- Carries a small thermal camera on top of a robot's stand, looking forward past an extinguisher's head.
- Datum: robot centreline (x, right positive), stand's back face (y, rearward), stand's rim (z).
- Stand wall: 2.4 mm thick, ending at z 0, but between x -20 and 20 it rises in an arch to z 8. Behind it is a 3 mm metal web up to z -4. Both have 4.5 mm holes at x 25, z -28 and -60. The web is flat out to x 34, where it bends rearward, and a 9.5 mm bar crosses behind it at y 23, z -41.
- Camera: 19 × 22 × 19 mm, 14 g, with two M2 threads underneath, 6 and 16 mm from its front. It must look 15 degrees down.
- To be seen past: a lever 22 mm wide on the centreline, up to z 44, and a gauge reaching x 38.
- A claw 6.4 mm thick moves on the centreline, back to y 37.
- A cover goes over camera and plug. Two M3 screws from below hold it, 7 mm from its left edge and 30 and 78 mm from its front; a 4 mm pin props its roof, 15 mm from the left edge and 4 mm from the front. The camera's USB plug, about 15 × 8 mm, and a servo lead at x 29, z 7.5 must pass.
- Yearly need: 5.

Lever and gauge block the view along the centreline, so the camera stands to the right and is turned another 8 degrees outward. A wedge on the floor plate tilts it down by 15 degrees.

The plate is 39 mm wide and 86 mm long, so that camera, plug and cover share one base. Its left edge clears the claw by about 4 mm. A block under it rests on the stand's rim and takes the weight. A leg 16 mm wide and 9 mm thick runs down behind the metal web, where two M4 inserts 32 mm apart hold it upright.

The plate reaches up to 69 mm behind the leg. It is therefore 8 mm thick near the leg and tapers to 4 mm at the end; at the front edge 3 mm is enough. The USB plug passes through a rectangular slot of 16 by 9 mm with corner radii of 1 mm. With half-round ends, a slot of that size would pass a plug of 15 by 8 mm only if the plug's corners were rounded by 2.8 mm or more. A 9 mm hole through the block passes the servo lead. The thick part of the plate closes the hole's top 2 mm over its last 6 mm; the 7 mm left are still enough for three 1.3 mm wires.

Wedge, turned plate and leg face different ways, which nylon powder printing gives in one piece without supports.

The model, in CadQuery:

```python
"""Camera post. The floor of the hood (the cover over camera and plug) on a block that sits on the stand's rim, with a leg down the spine (the metal web).
The origin, on top of the floor at its front left corner, is the brief's x 13.5, y -8, z 18.
STAND_TOP and other heights of the stand count from the ground, STAND_BACK from the extinguisher's axis."""

import math
import cadquery as cq

PLATE = 3.04  # the metal web's sheet
CLEAR = {2: 2.4, 2.5: 2.9, 3: 3.4, 4: 4.5, 5: 5.5}  # clearance holes
EDGE = 0.5  # lead-in chamfers
STAND_TOP = 526
STAND_BACK = 88
WALL = 2.4
BACK_IN = STAND_BACK - WALL
SPINE_T = PLATE
HOOD_AT, HOOD_TURN = (13.5, 80, 544), 8  # turned so that the lever stays out of its view
HOOD_PLAN = [(0, 0), (39, 0), (39, 50), (28, 58), (28, 86), (0, 86)]
HOOD_FLOOR = 3
PILLAR_AT, HOOD_SCREWS = (15, 4), [(7, 30), (7, 78)]
CAMERA_AT = (26.8, 12, 4)
CAMERA_TILT = 15
CAMERA_W = 19
CAMERA_L = 22
CAMERA_SCREWS = (6, 16)
CAMERA_GRIP = 5
CAMERA_LEAD, CAMERA_SLOT = (19, 62), (16, 9)  # for the USB plug; half-round ends would catch its corners
POST_X, POST_HOLE = (20.5, 37.5), (29, 533.5)
POST_LEG_X, POST_T, POST_FOOT, POST_SCREWS = (17, 33), 9, 458, (498, 466)
POST_KEEL = [(12, 8), (36, 8), (86, 4)]  # distance from the floor's front edge, and its thickness there


def polar(r, degrees, centre=(0, 0)):
    return centre[0] + r * math.cos(math.radians(degrees)), centre[1] + r * math.sin(math.radians(degrees))


def slab(x0, x1, y0, y1, z0, z1):
    return cq.Workplane(origin=(x0, y0, z0)).box(x1 - x0, y1 - y0, z1 - z0, centered=False)


POST_HOLES = [(sum(POST_LEG_X) / 2, z) for z in POST_SCREWS]
CAMERA_THREADS = [(0, y) for y in CAMERA_SCREWS]
hood = cq.Workplane("XY").transformed(rotate=(0, 0, HOOD_TURN))
camera_seat = hood.transformed(offset=CAMERA_AT, rotate=(CAMERA_TILT, 0, 0))

floor, spine = HOOD_AT[2] - HOOD_FLOOR, STAND_BACK + SPINE_T
deep = max(t for _, t in POST_KEEL)
side = [(0, 0), (0, -HOOD_FLOOR), (POST_KEEL[0][0], -HOOD_FLOOR), *[(y, -t) for y, t in POST_KEEL], (POST_KEEL[-1][0], 0)]
(x, y, z), (end, rise) = CAMERA_AT, polar(CAMERA_L, CAMERA_TILT, CAMERA_AT[1:])
wedge = (
    cq.Workplane("YZ", origin=(x, 0, 0))
    .polyline([(y, 0), (end, 0), (end, rise), (y, z)]).close()
    .extrude(CAMERA_W / 2, both=True)
)  # the camera's wedge
table = (
    cq.Workplane("XY")
    .polyline(HOOD_PLAN).close().extrude(-deep)
    .edges("|Z").fillet(1)
    .intersect(cq.Workplane("YZ").polyline(side).close().extrude(HOOD_PLAN[1][0]))
    .union(wedge)
)

block = (
    slab(*POST_X, BACK_IN - 2, spine + POST_T, STAND_TOP, floor)
    .copyWorkplane(cq.Workplane("XZ", origin=(0, BACK_IN - 2, 0)))
    .pushPoints([POST_HOLE]).hole(9)  # the right servo's lead passes here
    .faces("<Y").edges("%CIRCLE").chamfer(EDGE)
)
leg = (
    slab(*POST_LEG_X, spine, spine + POST_T, POST_FOOT, STAND_TOP)
    .copyWorkplane(cq.Workplane("XZ", origin=(0, spine, 0)))
    .pushPoints(POST_HOLES).hole(5)
    .faces("<Y").edges("%CIRCLE").chamfer(0.3)
)
foot = block.union(leg).translate(tuple(-v for v in HOOD_AT))

post = table.rotate((0, 0, 0), (0, 0, 1), HOOD_TURN).union(foot)
post = (
    post.copyWorkplane(hood)
    .pushPoints(HOOD_SCREWS).circle(CLEAR[3] / 2).cutBlind(-HOOD_FLOOR)
    .transformed(offset=(0, 0, -HOOD_FLOOR))
    .pushPoints(HOOD_SCREWS).circle(6.5 / 2).cutBlind(HOOD_FLOOR - deep)
)
for d, start in ((CLEAR[2], 0), (4.8, CAMERA_GRIP)):
    post = (
        post.copyWorkplane(camera_seat)
        .transformed(offset=(0, 0, -start))
        .pushPoints(CAMERA_THREADS).circle(d / 2).cutBlind(-2 * deep)
    )
slot = (
    hood.center(*CAMERA_LEAD)
    .rect(CAMERA_SLOT[1], CAMERA_SLOT[0]).extrude(-deep)
    .edges("|Z").fillet(1)
)
pillar = hood.plane.toWorldCoords(PILLAR_AT).toTuple()
post = (
    post.cut(slot)
    .copyWorkplane(hood)
    .pushPoints([PILLAR_AT]).circle(4.2 / 2).cutBlind(-4)
    .edges(cq.selectors.NearestToPointSelector(pillar)).chamfer(EDGE)
)

result = post
```
